Design the hand screw that shuts and opens the return valve of a hydraulic jack.

Datum is the outer side of a 6 mm steel ball on its 4 mm seat. Oil at up to 77 MPa pushes the ball towards the screw. From the datum outwards, the housing has an M10 x 1 thread from 0.3 to 15.8 mm, then a 12 mm bore to 24.8 mm, where the housing ends. The bore's mouth opens to 13.8 mm.

An 8.5 x 2 O-ring must keep tank oil in during the first two turns of opening. The ball needs 1.5 mm of lift.

The user turns the screw with the pump handle, a tube of 13.2 mm bore and 20.6 mm outside. Its end has notches 6 mm wide and 8 mm deep, which grip a 4 mm cross pin 20 mm long. Tightening torque is 5 N m. Build rate: 3,000 a year.

The oil pushes the ball back with 77 MPa x 12.6 mm² = 0.97 kN. Tightening loads the screw more: with a friction of 0.12, 5 N m presses it on the ball with about 6 kN. That is some 160 MPa in the 7 mm nose, which C45 bears. The ball prints a dent about 0.2 mm deep in the nose's face, and the 0.7 mm of room at the shoulder allows for it. The screw is turned from bar, and only the pin hole is drilled across.

A plain 7 mm nose pushes on the ball. Behind it the thread runs to 14.5 mm, followed by an 8.4 mm relief for the threading tool. That is the thinnest place that takes the torque, and 5 N m twists it at 43 MPa.

The stem grows to 11.9 mm at 16.5 mm from the ball. The housing's step is at 15.8 mm, so the ball seats before the shoulder can touch. The O-ring groove ends at 20.8 mm and the straight bore at about 23.2 mm, so the ring stays in it for just over two turns. The ball has its 1.5 mm of lift by then.

The pin sits at 29.5 mm, clear of the housing, and the stem ends 5 mm further out to centre the handle.

CAD program (build123d, mm):

```python
"""Release screw."""

from build123d import *

RELEASE_THREAD = 10
GLAND_D = 12
CROSS_PIN = 4
STEM_D, STEM_L, STEM_PIN, STEM_THREAD, STEM_GROOVE = 11.9, 34.5, 29.5, (2.5, 14.5), (8.8, 18.2, 20.8)  # O-ring 8.5 x 2
STEM_SHOULDER = STEM_THREAD[1] + 2
STEM_RELIEF = (8.4, STEM_THREAD[1], STEM_SHOULDER)
STEM_OUTSIDE = [(6, 0), (7, 0.5), (7, STEM_THREAD[0]), (RELEASE_THREAD, 4), (RELEASE_THREAD, STEM_SHOULDER), (STEM_D - 1, STEM_SHOULDER), (STEM_D, STEM_SHOULDER + 0.5), (STEM_D, STEM_L - 1), (STEM_D - 2, STEM_L)]


def turned(*sections):
    """A body of revolution about z from half sections of (diameter, height)."""
    with BuildPart() as body:
        with BuildSketch(Plane.XZ):
            with BuildLine():
                Polyline([(d / 2, z) for section in sections for d, z in section], close=True)
            make_face()
        revolve(axis=Axis.Z)
    return body.part


def groove(d, outer, start, end):
    add(turned([(d, start), (outer, start), (outer, end), (d, end)]), mode=Mode.SUBTRACT)


with BuildPart() as screw:
    add(turned([(0, 0)], STEM_OUTSIDE, [(0, STEM_L)]))
    groove(STEM_GROOVE[0], GLAND_D, *STEM_GROOVE[1:])
    groove(STEM_RELIEF[0], GLAND_D, *STEM_RELIEF[1:])
    with Locations(Location((0, 0, STEM_PIN), (0, 90, 0))):
        Hole(CROSS_PIN / 2)

result = screw.part
```
